- Props the right leg of a vehicle's camera mast against forward and backward pulls.
- Datum: the leg's front face, and the top edge of the hull's wall.
- The leg is an upright tube, 35 mm wide across the vehicle, its inner side flush with the wall's outer face. The brace's middle line meets its front face 419 mm above the datum.
- Below, the middle line passes 265 mm ahead of the leg at 22 mm under the wall's edge. The wall is 3 mm steel behind a 2 mm skin, reachable from inside the bed.
- The bed's outer skin passes under the foot. It rises outward at 54 degrees, and lies 56 mm below the edge at the wall.
- Flat plates on both sides tie brace and leg together; a bent cap closes the upper front corner.
- Axial load 1.5 kN, either way.
- Outdoors; 200 a year.

The two given points set a lean of 31 degrees from upright. Strength hardly matters: 1.5 kN on the 364 mm² of a 60 x 35 x 2 mm tube is 4 MPa. I choose that tube for its 35 mm width, which equals the leg's, so flat plates lie on both without packing.

It is sawn from 6063-T6, 525 mm long on its middle line. The top is cut upright, to lie flat on the leg. The foot needs a compound cut, 58 degrees from square on the 35 mm faces and 31 degrees on the 60 mm faces, so that it follows the sloping skin and stays 0.5 mm off it. With a 35 mm face flat on the saw's table, that is 58 degrees of mitre and 18 of bevel. This makes the brace right-handed.

Everything is riveted, as the bed is already coated when the mast goes on. Four holes in the inner face fix the foot to the wall, at 380 N a rivet. Four on each side take the plates, and two in front the cap. All are 5.1 mm for 4.8 mm rivets, which allows for the powder coat.

CAD program (CadQuery, mm):

```python
"""Right mast brace.

It is drawn along its own z, upward from the middle of its foot; x points outward, and y forward and up.
In the vehicle's frame, where the holes are given, x runs rearward and z up: the leg's front face is x = 75, and the top edge of the hull's wall z = 526.
"""

import math
import cadquery as cq


def sin(angle):
    return math.sin(math.radians(angle))


def cos(angle):
    return math.cos(math.radians(angle))


def tan(angle):
    return math.tan(math.radians(angle))


RIVET_HOLE = 5.1
HULL_HALF = 330
SKIN_T = 2
FLARE = 54
SIDE_FOOT = (353, 495)
MAST_X, MAST_W, MAST_D, MAST_WALL = 105, 35, 60, 2
MAST_FRONT, MAST_Y = MAST_X - MAST_D / 2, HULL_HALF + MAST_W / 2
FOOT_Z = SIDE_FOOT[1] + (2 * SKIN_T + 0.5 + (MAST_Y - SIDE_FOOT[0]) * sin(FLARE)) / cos(FLARE)
BRACE_LEAN, BRACE_APEX = 31, 1003
BRACE_TOP_Z = BRACE_APEX - MAST_D / 2 / sin(BRACE_LEAN)
FOOT_ROWS, FOOT_PITCH = (497, 511), 30
BRACE_RIVETS = [(65, 966), (51, 943), (30, 909), (62, 909)]
CAP_RIVETS = [(21, -8), (21, 8)]


def tube(width, height, wall, length, start=(0, 0), end=(0, 0)):
    """A rectangular tube along z; start and end are each cut's angles from square, on the faces of the width and on those of the height."""
    section = cq.Workplane("XY", origin=(0, 0, -150))
    outer = section.rect(width, height).extrude(length + 300).edges("|Z").fillet(wall + 0.5)
    inner = section.rect(width - 2 * wall, height - 2 * wall).extrude(length + 300).edges("|Z").fillet(0.5)
    body = outer.cut(inner)
    for z, (mitre, bevel), waste in ((0, start, -400), (length, end, 400)):
        plane = cq.Plane(origin=(0, 0, z), normal=(-tan(mitre), -tan(bevel), 1))
        body = body.cut(cq.Workplane(plane).rect(600, 600).extrude(waste))
    return body


BRACE_L = (BRACE_TOP_Z - FOOT_Z) / cos(BRACE_LEAN)
BRACE_FOOT_X = MAST_FRONT - BRACE_L * sin(BRACE_LEAN)
BRACE_MITRE = math.degrees(math.atan(tan(FLARE) / cos(BRACE_LEAN)))
BRACE_FRAME = cq.Plane(
    origin=(BRACE_FOOT_X, MAST_Y, FOOT_Z),
    xDir=(0, 1, 0),
    normal=(sin(BRACE_LEAN), 0, cos(BRACE_LEAN)),
)


def brace_x(z):
    """The middle of a brace at that height."""
    return MAST_FRONT - (BRACE_TOP_Z - z) * tan(BRACE_LEAN)


BRACE_FOOT_RIVETS = [(brace_x(z) + way * FOOT_PITCH / 2, z) for z in FOOT_ROWS for way in (-1, 1)]


def placed(rivets):
    """The brace's own y and z of rivets given by the vehicle's x and z."""
    points = [BRACE_FRAME.toLocalCoords(cq.Vector(x, MAST_Y, z)) for x, z in rivets]
    return [(point.y, point.z) for point in points]


gusset_holes = (
    cq.Workplane("YZ")
    .pushPoints(placed(BRACE_RIVETS))
    .circle(RIVET_HOLE / 2)
    .extrude(MAST_W / 2, both=True)
)
foot_holes = (
    cq.Workplane("YZ", origin=(-MAST_W / 2, 0, 0))
    .pushPoints(placed(BRACE_FOOT_RIVETS))
    .circle(RIVET_HOLE / 2)
    .extrude(MAST_WALL)
)
apex = BRACE_L + MAST_D / 2 / tan(BRACE_LEAN)
cap_holes = (
    cq.Workplane("XZ", origin=(0, MAST_D / 2, 0))
    .pushPoints([(across, apex - down) for down, across in CAP_RIVETS])
    .circle(RIVET_HOLE / 2)
    .extrude(MAST_WALL)
)

result = (
    tube(MAST_W, MAST_D, MAST_WALL, BRACE_L, (BRACE_MITRE, -BRACE_LEAN), (0, 90 - BRACE_LEAN))
    .cut(gusset_holes)
    .cut(foot_holes)
    .cut(cap_holes)
)
```
